A folding propeller blade turns on this pin, which is held at both ends by the hub's two plates.

- **Datum:** the face on which the pin's head bears, z = 0, on the pivot's axis, up positive.
- **Lower plate:** 7 mm hole from z = 0 to 2.9. Below it is a slot 11 mm long, 8.1 mm wide and 1.8 mm deep, closed by the motor's cap.
- **Blade:** a bronze bush, bore at least 7.00 mm, between two washers; together they fill z = 2.9 to 10.4.
- **Upper plate:** 7 mm blind seat from z = 10.4 to 12.6. It must press on the blade's washers, not on the pin.
- **Screw:** M4, from above, pulls the upper plate down; it must not turn the pin.
- **Load:** the blade pulls sideways with 1,500 N at full speed.
- **Exposure:** fertiliser, pesticide and water.
- **Need:** 10,000 a year.

Bending decides the diameter. I treat the 1,500 N as a central load between supports 10 mm apart: 1,500 × 10/4 = 3,750 N mm. A 6.96 mm pin with an M4 thread through it has 29.5 mm³, so it sees 127 MPa, about half the yield of stainless 303. The 0.04 mm under 7 lets it slide into both plates and the bush.

The shank is 12.3 mm long and ends 0.3 mm short of the upper seat's floor, so the screw clamps the blade and not the pin. The head is 10 mm across and 1.6 mm thick. Two flats 8 mm apart fit the slot and hold the pin against the screw's torque.

It is turned, drilled and tapped from bar; 303 cuts cleanly; how it stands the spray without a coating is to be tested. The flats are milled afterwards. It isn't hardened, since the bush turns on it only when the blade is folded.

CAD program (FreeCAD, mm):

```python
"""Pivot pin."""

import FreeCAD as App
import Part
from FreeCAD import Vector

LEAD_IN = 0.3
LOWER_T = 4.7
GRIP_H = 7.5
PIN_D, PIN_PLAY, PIN_HEAD_D, PIN_HEAD_H, PIN_FLATS, PIN_SLOT_DEPTH, PIN_SEAT, PIN_SHORT = 7, 0.04, 10, 1.6, 8, 1.8, 2.2, 0.3


def profile(points):
    """A closed outline, radius and height, on the YZ plane."""
    corners = [Vector(0, r, z) for r, z in points]
    return Part.Face(Part.makePolygon(corners + corners[:1]))


PIN_L = LOWER_T - PIN_SLOT_DEPTH + GRIP_H + PIN_SEAT - PIN_SHORT


def pin_outline():
    """From the head to the tip; z = 0 is the head's bearing face."""
    head, shank, c = PIN_HEAD_D / 2, (PIN_D - PIN_PLAY) / 2, LEAD_IN
    return [(head - c, -PIN_HEAD_H), (head, c - PIN_HEAD_H), (head, 0), (shank, 0), (shank, PIN_L - c), (shank - c, PIN_L)]


pin = profile([(2, -PIN_HEAD_H), *pin_outline(), (2, PIN_L)]).revolve(Vector(0, 0, 0), Vector(0, 0, 1), 360)  # tapped M4 right through
pin = pin.common(Part.makeBox(20, PIN_FLATS, 40, Vector(-10, -PIN_FLATS / 2, -20)))

result = pin.removeSplitter()
Part.show(result)
```
